- The rotating floor of an arm's turret: joins the vertical base shaft to two upright cheeks that carry the shoulder.
- Datum: the shaft's axis and the table's underside, 0.5 mm above a fixed cover.
- Shaft end: 59.97 mm across over its nickel plating, standing 2 mm above the datum, with a 25 mm bore. It has six M8 threads on a 43 mm circle and two 8 mm dowels on the same circle, midway between threads, standing 8 mm proud.
- Cheeks: flat inner faces 110 mm apart, 126 mm wide. Each is held by two M8 screws 63 mm apart and two 8 mm dowels 94 mm apart, all 10 mm above the datum.
- A 5 mm cable rises through the shaft's bore and goes up inside one cheek, 61 mm from the axis.
- The shoulder gearbox sweeps a 143 mm radius about an axis 174 mm above the datum.
- 450 N·m peak, in turning and in tilting. Rain and grit.
- 20 a year.

A 20 mm plate of 7075, milled and anodised, takes the cheeks' M8 threads in its edges. The gearbox leaves 31 mm of height. The screw heads, sunk 4 mm, stand up to 24.

**Torque.** The two dowels carry 450 / 0.043 = 10.5 kN each, about 180 MPa on the walls of their holes. 7075 bears that with room for a knock; 6061 would be much nearer to yielding. A 60 mm recess, 2 mm deep, leads the table onto the shaft with 0.03 mm of play. The dowels have only about 0.01 mm in their 8.02 mm holes, so they place the table as well as drive it, and the holes must match the pins' spacing as closely.

**Outline.** A 170 mm disc is cut to two flats 110 mm apart, where the cheeks bear.

**Cable.** It turns off in a blind 25 mm bore and runs through a 7 mm duct to one flat. The duct opens into a 10 mm groove, which gives access to its seal. The top stays closed above the bore, so rain can't fall into the shaft.

**Weight.** Two 40 mm pockets underneath, 14 mm deep, save 0.1 kg.

The part in FreeCAD (millimetres):

```python
"""Turntable."""

from math import cos, radians, sin, sqrt
import FreeCAD as App
import Part
from FreeCAD import Vector

PITCH = {2: 0.4, 2.5: 0.45, 3: 0.5, 4: 0.7, 5: 0.8, 6: 1, 8: 1.25}
CLEAR = {2: 2.4, 2.5: 2.9, 3: 3.4, 4: 4.5, 5: 5.5, 6: 6.6, 8: 9}
LEAD = 0.5  # lead-in chamfer
DOWEL_FIT = 0.02  # reamed so much under where a pin is pressed in, and over where a part slips onto it
KING_BEARING = 60  # the azimuth box's upper side, with taper roller bearing 32912
DUCT = 7
TABLE_R, TABLE_THICK = 85, 20
TABLE_POCKET, TABLE_POCKET_AT, TABLE_POCKET_DEEP, GROOVE, TABLE_GROOVE_FROM, TABLE_GROOVE_DEEP, TABLE_DUCT_AT = 40, 56, 14, 10, 36, 15, 7.5
TABLE_PILOT = 2
TABLE_CIRCLE = 21.5
TABLE_SUNK = 4
KING_BORE = 25
CHEEK_IN = 55
CHEEK_DOWEL = 8
CHEEK_SCREWS = 63
CHEEK_DOWELS = 94
UP, DOWN = Vector(0, 0, 1), Vector(0, 0, -1)


def polar(r, angle):
    return r * cos(radians(angle)), r * sin(radians(angle))


def ring_of(r, count=8, first=22.5):
    return [polar(r, first + 360 * k / count) for k in range(count)]


def level(z, points):
    """The points at height z."""
    return [Vector(x, y, z) for x, y in points]


def holes(shape, points, into, d, depth, lead=0):
    """Holes that start at the points and run in the direction into."""
    for p in points:
        shape = shape.cut(Part.makeCylinder(d / 2, depth, p, into))
        if lead:
            shape = shape.cut(Part.makeCone(d / 2 + lead, d / 2 - lead, 2 * lead, p, into))
    return shape


def tapped(shape, points, into, d, depth):
    """Blind threads, drilled two pitches deeper."""
    shape = holes(shape, points, into, d, depth)
    return holes(shape, points, into, d - PITCH[d], depth + 2 * PITCH[d])


def counterbored(shape, points, into, d, depth, head, sunk):
    shape = holes(shape, points, into, CLEAR[d], depth)
    return holes(shape, points, into, head, sunk)


TABLE_SCREWS, TABLE_DOWELS = ring_of(TABLE_CIRCLE, 6, 0), ring_of(TABLE_CIRCLE, 2, 30)

# a disc with two flats for the cheeks
half = sqrt(TABLE_R**2 - CHEEK_IN**2)
a, b = Vector(half, -CHEEK_IN, 0), Vector(half, CHEEK_IN, 0)
c, d = Vector(-half, CHEEK_IN, 0), Vector(-half, -CHEEK_IN, 0)
outline = Part.Wire([
    Part.Arc(a, Vector(TABLE_R, 0, 0), b).toShape(),
    Part.LineSegment(b, c).toShape(),
    Part.Arc(c, Vector(-TABLE_R, 0, 0), d).toShape(),
    Part.LineSegment(d, a).toShape(),
])
part = Part.Face(outline).extrude(Vector(0, 0, TABLE_THICK))

part = holes(part, [Vector(0, 0, 0)], UP, KING_BEARING, TABLE_PILOT, lead=LEAD)
part = counterbored(part, level(TABLE_THICK, TABLE_SCREWS), DOWN, 8, TABLE_THICK, 14, TABLE_SUNK)
part = holes(part, level(TABLE_PILOT, TABLE_DOWELS), UP, CHEEK_DOWEL + DOWEL_FIT, 9)
part = holes(part, level(0, ring_of(TABLE_POCKET_AT, 2, 0)), UP, TABLE_POCKET, TABLE_POCKET_DEEP)
part = holes(part, [Vector(0, 0, 0)], UP, KING_BORE, TABLE_POCKET_DEEP)  # the bus cable's way from the shaft to the near cheek
part = holes(part, [Vector(0, -CHEEK_IN, TABLE_DUCT_AT)], Vector(0, 1, 0), DUCT, CHEEK_IN)

# the groove, open at the near flat and round at its inner end
outer, inner = -CHEEK_IN - GROOVE, -TABLE_GROOVE_FROM - GROOVE / 2
a, b = Vector(-GROOVE / 2, outer, 0), Vector(GROOVE / 2, outer, 0)
c, d = Vector(GROOVE / 2, inner, 0), Vector(-GROOVE / 2, inner, 0)
groove = Part.Wire([
    Part.LineSegment(a, b).toShape(),
    Part.LineSegment(b, c).toShape(),
    Part.Arc(c, Vector(0, -TABLE_GROOVE_FROM, 0), d).toShape(),
    Part.LineSegment(d, a).toShape(),
])
part = part.cut(Part.Face(groove).extrude(Vector(0, 0, TABLE_GROOVE_DEEP)))

for way in (1, -1):
    into = Vector(0, -way, 0)
    screws = [Vector(x, way * CHEEK_IN, TABLE_THICK / 2) for x in (CHEEK_SCREWS / 2, -CHEEK_SCREWS / 2)]
    dowels = [Vector(x, way * CHEEK_IN, TABLE_THICK / 2) for x in (CHEEK_DOWELS / 2, -CHEEK_DOWELS / 2)]
    part = tapped(part, screws, into, 8, 16)
    part = holes(part, dowels, into, CHEEK_DOWEL - DOWEL_FIT, 12)

result = part.removeSplitter()
Part.show(result)
```
